Please design the beam over the two service doors of a wafer sorter. It holds the doors' upper pivots and the front edge of the fan filter unit. Datum: the cabinet's middle, its front face, and the top of the door opening.

The side posts are 920 mm apart, with M8 clearance holes 22.5 behind the front face, 22.5 and 67.5 up. The filter's seat lies 90 up; with the band on it, 5 mm is clamped by M5 screws at x -380, 0 and 380, 22.5 back. Take 25 kg, evenly spread.

The pivot pins stand at x ±438, 15 back. They are M6, go in from above, and have heads 9 across that sit 18 above the opening. The heavier door weighs about 12 kg, 210 from its pivots, which are 715 apart.

Behind, at 45 back and 22.5 up, come a mullion (M5, x ±12) and a seal frame (M4, x 70 and 370). Yearly need: 40.

Door pivots, filter seat and rear frames all fasten to this beam, so the section is laid out round their screws. It is extruded 6063-T6, 45 x 90, sawn to 920, drilled, tapped and anodised.

The pins stand 15 behind the face. An 8 mm web on the profile's middle, at 22.5, would miss them, and the wall is only 3 thick. A rib 15 wide, centred on the pins, joins that web. It gives each pin 18 mm of M6 thread, and leaves 2.5 in front of the 10 mm bore through which the pin is put in. The heavier door pulls sideways with only 118 x 210/715 = 35 N.

The end screws use the profile's cores. The rear screws enter the level web at 22.5 up, and the filter's screws the upright one.

Counting the outer walls alone, 245 N bends the beam by 5 x 245 x 920³/(384 x 70,000 x 807,000) = 0.04 mm.

The part in CadQuery (millimetres):

```python
"""Lintel. Here z counts from the floor, and the top of the door opening is at 1570; x and y are the brief's."""

import cadquery as cq

PITCH = {4: 0.7, 5: 0.8, 8: 1.25}


def core_d(d):
    return round(d - PITCH[d], 1)


WIDTH = 1100
CELL = 45
PROFILE_WALL = 3
PROFILE_WEB = 8
PROFILE_R = 2
VOID_R = 1
CORE_D = 6.8
SIDE_X = WIDTH / 2
INNER_X = SIDE_X - 2 * CELL
NEAR_Y = CELL / 2
TOP_BEAM_Z = (1660 - 2 * CELL, 1660)
MID_Z = sum(TOP_BEAM_Z) / 2
JOINT_FLOOR = 7

PANEL_T = 2
SEAT_T = 3
BAND_T = 2
PIVOT_X, PIVOT_Y, PIVOT_THREAD, PIVOT_GRIP, PIVOT_HEAD_D, PIVOT_RIB = 438, 15, 6, 18, 9, 15


def thread_depth(d, length, grip):
    return length - grip + 1.5 * PITCH[d]


def tap(mouths, d, length, grip):
    """Tapped holes: the thread runs 1.5 pitches past the screw's tip, the core hole 2 pitches further."""
    depth = thread_depth(d, length, grip)
    threads = mouths.circle(d / 2).extrude(depth)
    return threads.union(mouths.circle(core_d(d) / 2).extrude(depth + 2 * PITCH[d]))


# A closed extrusion: a cored hub in each cell, and webs on the grid lines, which take the screws
w, h = CELL, 2 * CELL
length = 2 * INNER_X
section = cq.Workplane("YZ", origin=(-INNER_X, NEAR_Y, MID_Z))

cross_webs = section.rarray(CELL, CELL, 1, 2).rect(CELL, PROFILE_WEB).extrude(length)
hubs = section.rarray(CELL, CELL, 1, 2).polygon(4, 2 * (PROFILE_WEB / 2 + CORE_D + 1)).extrude(length)
# The upright web is wide enough to be tapped for the doors' pivots
upright_web = (
    section.pushPoints([((PROFILE_WEB / 2 - PIVOT_RIB) / 2, 0)])
    .rect(PROFILE_WEB / 2 + PIVOT_RIB, h)
    .extrude(length)
)
voids = (
    section.rect(w - 2 * PROFILE_WALL, h - 2 * PROFILE_WALL)
    .extrude(length)
    .cut(cross_webs)
    .cut(hubs)
    .cut(upright_web)
    .edges("|X")
    .fillet(VOID_R)
)
cores = section.rarray(CELL, CELL, 1, 2).circle(CORE_D / 2).extrude(length)

beam = section.rect(w, h).extrude(length).edges("|X").fillet(PROFILE_R).cut(voids).cut(cores)

# Through a post into the ends of the beam: the profile's cores are the core holes
end_threads = section.rarray(CELL, CELL, 1, 2).circle(8 / 2).extrude(thread_depth(8, 25, JOINT_FLOOR))
beam = beam.cut(end_threads).cut(end_threads.mirror("YZ"))

# The doors' pivots, whose heads are sunk
pivots = [(-PIVOT_X, 0), (PIVOT_X, 0)]
pivot_threads = (
    cq.Workplane("XY", origin=(0, PIVOT_Y, TOP_BEAM_Z[0]))
    .pushPoints(pivots)
    .circle(PIVOT_THREAD / 2)
    .extrude(PIVOT_GRIP)
)
pivot_heads = (
    cq.Workplane("XY", origin=(0, PIVOT_Y, TOP_BEAM_Z[0] + PIVOT_GRIP))
    .pushPoints(pivots)
    .circle((PIVOT_HEAD_D + 1) / 2)
    .extrude(2 * CELL)
)
beam = beam.cut(pivot_threads).cut(pivot_heads)

# Mullion and jamb screws, into the lower cross web
back = cq.Workplane("XZ", origin=(0, CELL, TOP_BEAM_Z[0] + CELL / 2))
beam = beam.cut(tap(back.pushPoints([(-12, 0), (12, 0)]), 5, 10, 3))
beam = beam.cut(tap(back.pushPoints([(70, 0), (370, 0)]), 4, 10, PANEL_T))

# Long band screws, down into the upright web
top = cq.Workplane(cq.Plane((0, NEAR_Y, TOP_BEAM_Z[1]), (1, 0, 0), (0, 0, -1)))
beam = beam.cut(tap(top.pushPoints([(-380, 0), (0, 0), (380, 0)]), 5, 16, BAND_T + SEAT_T))

result = beam
```
